- Links a webcam's head to its clip: the head tilts with this part and turns on it.
- Datum: the tilt axis, with the head above.
- Below: sits between two ears, one face 9.2 mm from centre, the other 9.5 mm. It turns on a 3.4 mm bolt. A 6 mm coil spring presses it onto the nearer ear with 62 N; the joint slips at 0.10 N m.
- Above: the head rests on a flat 17.8 mm wide, 5.1 mm above the axis, with a 7.3 mm round hole through it.
- Inside the head a 0.5 mm spring fork, with a 5.2 mm slot, slides in sideways. It pulls this part upward with about 35 N, bearing at 9.5 mm above the axis.
- A circuit board's edge lies 11.6 mm above the axis.
- 200,000 a year; dry rooms, daily handling.

Two joints at right angles meet here, and one ABS moulding serves both. The tool parts through the tilt axis, and two slides form the friction faces, the bore and the post's groove.

- The knuckle is 18.4 mm wide, so it lies on the friction ear and clears the other by 0.3 mm. Its bore is 3.6 mm.
- It rises to a shoulder 5.1 mm above the axis. The head's flat rests on it over its whole 17.8 mm width, which steadies the head sideways.
- The post is 7 mm across, 0.3 mm under its hole, and ends at 11.3 mm, just below the board.
- A groove 1.2 mm wide, cut to 5 mm, admits the fork easily. The 1.8 mm collar above it takes the pull.
- A 2 mm core hole thins the post against sink. Even if the groove's section took the whole tilt torque, the stress would be 100 / 12 = 8 MPa.

The model, in FreeCAD:

```python
"""Neck. z runs along the post."""

from math import radians, tan

import FreeCAD as App
import Part
from FreeCAD import Vector

KNUCKLE_R = 4.2
KNUCKLE_W = 18.4
BORE = 3.6
NECK_Y = 21.9
POST_D, POST_HEAD, WAIST_D, WAIST_W = 7, 1.8, 5, 1.2
SHOULDER_Y = 16.8
PAD_Y = 13.25
FORK_L = 30
FORK_T = 0.5
FORK_FLAT = 9
FORK_ARCH = 2
FORK_RISE = (FORK_L - FORK_FLAT) / 2 * tan(radians(FORK_ARCH))
FLANK_Z = NECK_Y - PAD_Y + FORK_RISE + FORK_T


def turned(*points):
    """A solid of revolution about z from (radius, z) corners."""
    corners = [Vector(x, 0, z) for x, z in points]
    profile = Part.Face(Part.makePolygon(corners + corners[:1]))
    return profile.revolve(Vector(0, 0, 0), Vector(0, 0, 1), 360)


shoulder, end, r, waist = NECK_Y - SHOULDER_Y, FLANK_Z + POST_HEAD, POST_D / 2, WAIST_D / 2
top = KNUCKLE_R - shoulder / tan(radians(89))

knuckle = Part.makeCylinder(KNUCKLE_R, KNUCKLE_W, Vector(-KNUCKLE_W / 2, 0, 0), Vector(1, 0, 0))
corners = [
    Vector(-KNUCKLE_W / 2, y, z)
    for y, z in [(-KNUCKLE_R, 0), (KNUCKLE_R, 0), (top, shoulder), (-top, shoulder)]
]
block = Part.Face(Part.makePolygon(corners + corners[:1])).extrude(Vector(KNUCKLE_W, 0, 0))
bore = Part.makeCylinder(BORE / 2, 2 * KNUCKLE_W, Vector(-KNUCKLE_W, 0, 0), Vector(1, 0, 0))

# Grooved swivel post, cored out
post = turned((0, shoulder), (r + 0.04, shoulder), (r, FLANK_Z - WAIST_W), (waist, FLANK_Z - WAIST_W), (waist, FLANK_Z), (r - 0.02, FLANK_Z),
              (r - 0.04, end - 0.3), (r - 0.3, end), (0, end))
core = Part.makeCylinder(1, 7.9, Vector(0, 0, end - 7.9))

result = knuckle.fuse(block).cut(bore).fuse(post).cut(core).removeSplitter()
Part.show(result)
```
